So that a home robot stops before a stair, an infrared distance sensor must look at the floor ahead from under the base plate. The sensor measures 18.9 x 8 x 5.2 mm, weighs under 1 g, and has a 6 x 3.6 mm plug in its back. With the mounting screw's axis on the plate's underside as datum, 68 mm above the floor, its lens belongs 29.5 mm ahead and 10 mm down, looking 20° below level. The controller brakes at readings over 280 mm. An M3 screw comes down through the 8 mm plate at the datum; a second hole, 10.4 mm wide, lies 13 mm ahead and also has to pass the 2 mm lead upward. Nothing may hang lower than 25 mm under the plate. Each robot has two, so 40 are made a year.

The aim matters here, not the load. From 58 mm up, a 20° look meets the floor at 58/sin 20° = 170 mm. A reading of 280 mm would need a look of only 12°, so there are 8° in hand for print and fitting errors.

One screw can't fix a direction. A 10 mm collar therefore stands 5 mm up into the plate's second hole and clocks the piece, and its 7.4 mm bore passes the lead. The screw bites in a brass insert, in a 9 mm boss 8 mm deep.

The sensor is glued into a pocket with 0.2 mm of play all round. Behind it is a 1.6 mm wall with a 7 x 4.6 mm opening for the plug. A tilted pocket, collar and boss in one small piece would take several set-ups to mill; printed in PA12 powder they come out together.

CAD program (CadQuery, mm):

```python
"""Cliff holder. Hangs under the plate and aims a cliff sensor; -y looks outward. The origin lies on the plate's underside, in the screw."""

import cadquery as cq

INSERT_D, INSERT_L = 4, 6  # M3 heat-set insert
CLIFF_TILT = 20
CLIFF_AHEAD = 29.5
CLIFF_DROP = 10
CLIFF_SENSOR = (18.9, 8, 5.2)
CLIFF_WALL = 1.6
COLLAR_AHEAD = 13
COLLAR_D = 10
COLLAR_BORE = 7.4
COLLAR_H = 5
BOSS_D = 9
CONNECTORS = {  # length, width, height of the robot's connectors; the one in this sensor's back is "fine"
    "battery": (11.6, 11.6, 14), "power": (7.9, 8.5, 10.9), "path": (15.8, 8.5, 10.9),  # Mini-Fit 2 x 2, JST VH 2 and 4
    "stop": (9.7, 5.8, 9.9), "fine": (6, 3.6, 4.3), "cliff": (9.9, 4.5, 6),  # Micro-Fit 2, JST SH 4, JST PH 4
    "pair": (7.4, 5.8, 7), "status": (9.9, 5.8, 7), "sensor": (12.4, 5.8, 7), "motor": (17.4, 5.8, 7), "charger": (19.9, 5.8, 7)}  # JST XH 2, 3, 4, 6, 7
CLIFF_LENS = (cq.Workplane("XZ", origin=(0, -CLIFF_AHEAD, -CLIFF_DROP))
              .transformed(rotate=(CLIFF_TILT, 0, 0)))  # in its holder: z looks at the floor

length, height, depth = CLIFF_SENSOR
width = length + 2 * CLIFF_WALL + 0.4

arm = (cq.Workplane("XY")
       .center(0, -CLIFF_AHEAD / 2 + BOSS_D / 4)
       .slot2D(CLIFF_AHEAD + BOSS_D / 2, COLLAR_D + 2, 90)
       .extrude(-CLIFF_WALL))
bridge = (cq.Workplane("XY")
          .center(0, -CLIFF_AHEAD - 1 + (depth + 2) / 2)
          .rect(width, depth + 2)
          .extrude(-CLIFF_WALL)
          .edges("|Z").fillet(1))
housing = (CLIFF_LENS
           .center(0, -height / 2 - 0.2 - CLIFF_WALL + CLIFF_DROP)
           .rect(width, 2 * CLIFF_DROP)
           .extrude(-(depth + CLIFF_WALL)))
above = cq.Workplane("XY").box(100, 100, 50, centered=(True, True, False))

sensor = CLIFF_LENS.rect(length + 0.4, height + 0.4).extrude(-depth)
plug = (CLIFF_LENS
        .rect(*(side + 1 for side in CONNECTORS["fine"][:2]))
        .extrude(-(depth + CLIFF_WALL)))  # for its plug

boss = cq.Workplane("XY").circle(BOSS_D / 2).extrude(-(INSERT_L + 2))
screw_hole = cq.Workplane("XY").circle(INSERT_D / 2).extrude(-(INSERT_L + 2))

collar = (cq.Workplane("XY", origin=(0, -COLLAR_AHEAD, 0))
          .circle(COLLAR_D / 2)
          .extrude(COLLAR_H)
          .faces(">Z").edges().chamfer(0.5))
bore = (cq.Workplane("XY", origin=(0, -COLLAR_AHEAD, 0))
        .circle(COLLAR_BORE / 2)
        .extrude(COLLAR_H, both=True))

holder = (arm.union(bridge)
          .union(housing.cut(above))
          .cut(sensor)
          .cut(plug)
          .union(boss)
          .cut(screw_hole)
          .union(collar)
          .cut(bore))

result = holder
```
